The front end of a robot's left-hand wing is open, and has to be closed by a black lamp front that holds lenses and a lamp board. 100 a year.

Datum: centre of the lamp face, 1 mm behind the wing's front edge. The face leans forward 15° at the top. Lenses and board are measured along the face and square to it, the floor and its screws plumb and level.
- Opening: inside, it runs from 73 mm inboard to 59 outboard and is about 90 high. Its outboard corners are cut at 45°, by 12 mm above and 11 below. Sealant fills the gap round the part.
- Lenses, 2 mm thick and glued in: two bars 86 x 13, centred 26 and 9 above; seven discs of 14 mm in a row 21 below, 16 apart.
- Lamp board: 108 x 62 mm, front face 13 behind the datum, screw holes 49 to each side and 4 below.
- Wing floor: inner face 44 below, with two 2.9 mm screws from underneath, 25 behind the datum, at 8 inboard and 32 outboard.
- Rain, sun, and a 200 N push by hand.

Sloping sides, stepped lens seats, and bosses that point two ways would need a mould with slides, which 100 a year can't repay. Printed in PA12 powder, the shape costs nothing extra, and the nylon takes thread-forming screws directly. Black paint shields it from the sun.

The outside follows the wing's opening with 0.7 mm of gap, and 1.1 at floor and inner wall, enough for sealant to flow in and grip. Round the lenses the walls are 1.8 mm and the front is 3 mm thick. Each lens drops into a pocket 2 mm deep and lies flush on a 1 mm ledge, so a push from outside seats it more firmly. Behind the ledges the openings are 82 x 9 mm and 11 mm round.

Two 7 mm posts hold the board 13 mm back. Behind them the inside narrows to 109 x 63 mm, just enough for the board to go in from the rear. Two solid feet, 14 x 16 x 9 mm, take the floor screws. All four screw holes are 2.3 mm pilots.

The model, in build123d:

```python
"""Beacon bezel left.

The origin is on the ground in the robot's middle: x runs to its left, y to its rear and z up.
The brief's datum is at x 230, y -47, z 977."""

from build123d import *

SKIN = 2
BOARD_T = 1.6
PILOT = 2.3  # hole for a 2.9 thread-forming screw
CHEST_X = 152
WING_X, WING_Z, WING_BACK, WING_CHAMFER, WING_CHINE = 291, 931, 426, 13, 10
WING_CROWN, WING_NOSE, WING_RAKE = (1023, 1037), (-60, -36), (222, 968)
BEACON_X, BEACON_Z, BEACON_BAR, BEACON_ROWS, SPOT_PITCH, SPOTS = 230, 977, (86, 13), (26, 9, -21), 16, 7
BEACON_BOARD, BEACON_DEPTH, BEZEL_GAP, BEACON_HOLES = (108, 62), 13, 0.7, [(-49, -4), (49, -4)]
WING_PAD = (160, 58, 3)
X, Y, Z = Vector(1, 0, 0), Vector(0, 1, 0), Vector(0, 0, 1)
UP, DOWN = (Align.CENTER, Align.CENTER, Align.MIN), (Align.CENTER, Align.CENTER, Align.MAX)
SIDES = (1, -1)  # left, right
CUT = Mode.SUBTRACT


def at(x=0, y=0, z=0, way=Z, across=None):
    """A place whose own z points along way."""
    way = Vector(way).normalized()
    return Plane((x, y, z), x_dir=across or (X if abs(way.Z) > 0.999 else Z.cross(way)), z_dir=way).location


def sunk(places, depth):
    return [p * Pos(0, 0, -depth) for p in places]


def behind(places, grip):
    """Each place, moved back by grip and turned over: here, where the board's screw heads sit."""
    return [p * Pos(0, 0, -grip) * Rot(180, 0, 0) for p in places]


def within(frames, places):
    return [f * p for f in frames for p in places]


def holes(d, places, depth=12, above=4):
    """Holes down the z of each place."""
    with Locations(*sunk(places, depth)):
        Cylinder(d / 2, depth + above, align=UP, mode=CUT)


def windows(width, height, radius, places, depth=12, above=4, mode=CUT):
    """Openings with round corners; a radius of half the height gives a slot."""
    with BuildSketch(Plane.XY.offset(above), mode=Mode.PRIVATE) as outline:
        SlotOverall(width, height) if 2 * radius == height else RectangleRounded(width, height, radius)
    tool = Solid.extrude(outline.face().moved(Pos(0, 0, above)), -Z * (depth + above))
    with Locations(*places):
        add(tool, mode=mode)


def plane(point, normal):
    return Plane(point, z_dir=normal)


def inside(point, normal, t=SKIN):
    """The inner face of a sheet whose outer face passes through the point."""
    return plane(point, normal).offset(-t)


def handed(face, side):
    return face if side > 0 else plane((-face.origin.X, face.origin.Y, face.origin.Z), (-face.z_dir.X, face.z_dir.Y, face.z_dir.Z))


def corner(*three):
    a, b, c = (p.z_dir for p in three)
    da, db, dc = (p.z_dir.dot(p.origin) for p in three)
    return (b.cross(c) * da + c.cross(a) * db + a.cross(b) * dc) / a.dot(b.cross(c))


def on(face, lift=SKIN, **two):
    """The place on a sheet's outer face that has the two given coordinates."""
    cuts = [plane(axis * two[name], axis) for name, axis in zip("xyz", (X, Y, Z)) if name in two]
    return at(*corner(face.offset(lift), *cuts), face.z_dir)


CROWN_NORMAL = Vector(0, WING_CROWN[0] - WING_CROWN[1], WING_BACK - WING_NOSE[0]).normalized()
CROWN = inside((0, WING_BACK, WING_CROWN[1]), CROWN_NORMAL)
WING_SIDE = inside((WING_X, 0, 0), X)
WING_BEVEL = inside((WING_X - WING_CHAMFER, WING_BACK, WING_CROWN[1]), CROWN_NORMAL + X)
WING_ROOT = inside((CHEST_X + WING_PAD[2], 0, 0), -X)
NOSE = plane((0, WING_NOSE[1], WING_Z), (0, WING_Z - WING_CROWN[0], WING_NOSE[0] - WING_NOSE[1]))
BELLY = inside((0, 0, WING_Z), -Z)
KEEL = inside((0, WING_RAKE[0], WING_Z), (0, WING_RAKE[1] - WING_Z, WING_RAKE[0] - WING_BACK))
BELLY_X = WING_X - WING_CHINE
CHINE, REAR_CHINE = (inside((BELLY_X, WING_RAKE[0], WING_Z + SKIN), X + under.z_dir) for under in (BELLY, KEEL))
BEZEL_SCREWS = {s: [at(s * x, -22, WING_Z, -Z) for x in (222, 262)] for s in SIDES}
BEACONS = {s: on(NOSE, -1, x=s * BEACON_X, z=BEACON_Z) for s in SIDES}
BEACON_SCREWS = behind([Pos(x, y) for x, y in BEACON_HOLES], BEACON_DEPTH + BOARD_T)
SPOT_PLACES = [Pos(SPOT_PITCH * (k - (SPOTS - 1) / 2), BEACON_ROWS[2]) for k in range(SPOTS)]


def nose_plug(side, gap, front, back):
    """The room in a wing's nose, less a gap, between two depths."""
    bounds = [handed(f.offset(-gap), side) for f in (CROWN, WING_BEVEL, WING_SIDE, CHINE, BELLY.offset(-0.4), WING_ROOT.offset(-0.4))]
    return Solid.make_loft([Wire.make_polygon([corner(NOSE.offset(-depth), bounds[i - 1], b) for i, b in enumerate(bounds)]) for depth in (front, back)], ruled=True)


side = 1

face, feet = BEACONS[side], BEZEL_SCREWS[side]
with BuildPart() as bezel:
    add(nose_plug(side, BEZEL_GAP, 1, 24))
    with Locations(*sunk(feet, SKIN)):
        Box(14, 16, 9, align=DOWN)
    add(nose_plug(side, 2.5, 4, BEACON_DEPTH + 1), mode=CUT)
    windows(BEACON_BOARD[0] + 1, BEACON_BOARD[1] + 1, 1, sunk([face], BEACON_DEPTH), 30, 0)
    with Locations(*within([face], [Pos(x, y, -2) for x, y in BEACON_HOLES])):
        Cylinder(3.5, BEACON_DEPTH - 2, align=DOWN)
    with Locations(*sunk(feet, SKIN)):
        Box(14, 16, 9, align=DOWN)
    rows = [face * Pos(0, y) for y in BEACON_ROWS[:2]]
    windows(BEACON_BAR[0] + 0.3, BEACON_BAR[1] + 0.3, 2, rows, 2)
    windows(BEACON_BAR[0] - 4, BEACON_BAR[1] - 4, 1, rows, 4)
    holes(14.2, within([face], SPOT_PLACES), 2)
    holes(11, within([face], SPOT_PLACES), 4)
    holes(PILOT, within([face], BEACON_SCREWS), 10.5, 0)
    holes(PILOT, feet, 12, 0)

result = bezel.part
```
